A small walking robot has a flat rectangular chassis, 160 x 260 mm outside. This member closes one short end.

- It meets a side member, 20 x 20 mm in section, at each corner. The opening between the side members is 120 mm.
- Inside each corner sits a bought bracket with an M5 screw 25 mm from the corner.
- Underneath, leg plates take M5 screws 27.5 and 45 mm from each outer end, on the member's middle line. Trays take one M5 screw at the middle, or one 9 mm to each side of it. At the front, two mast brackets on top take M5 screws 35 mm to each side of the middle.
- Users will add their own equipment anywhere along it, with hand tools.
- One leg puts up to 25 N on a corner; the mast brings about 2 N m.
- Dry indoor use.
- 40 a year.

Screws are wanted on three faces, at places that users will change. Drilled and tapped bar would fix those places, so I take stock 20 x 20 profile in 6063-T6 with a slot in each face. The slots are 6 mm wide between 1.5 mm lips, and take M5 slot nuts at any point.

Both ends are mitred at 45 degrees: 160 mm on the outer side, 120 mm on the inner. In a butt joint, one member's slots would stop at the other's flank. With mitres, the slots on top, underneath and outside run on round the corner, and no open profile end shows. Nuts that users add later must be of the kind that tilts in through the slot.

The corner brackets carry the joint, so the rail needs no holes at all. Two saw cuts make it; then it is deburred and anodised. With no machining, 40 a year need no fixture beyond the saw's stop.

CAD program (FreeCAD, mm):

```python
"""End rail, along z from its middle; the long side, outermost in the chassis, faces +x, and top and underneath face +y and -y."""

import FreeCAD as App
import Part
from FreeCAD import Vector

PROFILE, PROFILE_R, PROFILE_BORE = 20, 1.5, 4.2
SLOT, SLOT_LIP, SLOT_ROOM, SLOT_SIDE, SLOT_DEPTH, SLOT_FLOOR = 6, 1.5, 12, 2.9, 6.1, 5.8
CHASSIS_W = 160


def mirrored(half):
    """A closed outline from the half of it that has x > 0."""
    return half + [(-x, y) for x, y in reversed(half)] + half[:1]


def profile_bar(half_length):
    face = PROFILE / 2
    along = Vector(0, 0, 2 * half_length)
    slot = mirrored([(SLOT / 2, face + 1), (SLOT / 2, face - SLOT_LIP), (SLOT_ROOM / 2, face - SLOT_LIP), (SLOT_ROOM / 2, face - SLOT_SIDE), (SLOT_FLOOR / 2, face - SLOT_DEPTH)])
    groove = Part.Face(Part.makePolygon([Vector(x, y, -half_length) for x, y in slot])).extrude(along)
    bar = Part.makeBox(PROFILE, PROFILE, 2 * half_length, Vector(-face, -face, -half_length))
    bar = bar.makeFillet(PROFILE_R, [e for e in bar.Edges if e.Length > PROFILE + 1])
    bar = bar.cut(Part.makeCylinder(PROFILE_BORE / 2, 2 * half_length, Vector(0, 0, -half_length)))
    for i in range(4):
        bar = bar.cut(groove.rotated(Vector(0, 0, 0), Vector(0, 0, 1), 90 * i))
    return bar


length = CHASSIS_W

# both ends are mitred at 45 degrees, with the long side at +x
reach = PROFILE / 2 + 1
middle = (length - PROFILE) / 2
mitre = Part.Face(Part.makePolygon([
    Vector(-reach, -reach, -(middle - reach)),
    Vector(reach, -reach, -(middle + reach)),
    Vector(reach, -reach, middle + reach),
    Vector(-reach, -reach, middle - reach),
    Vector(-reach, -reach, -(middle - reach)),
])).extrude(Vector(0, 2 * reach, 0))

rail = profile_bar(length / 2 + 1).common(mitre)

result = rail
Part.show(result)
```
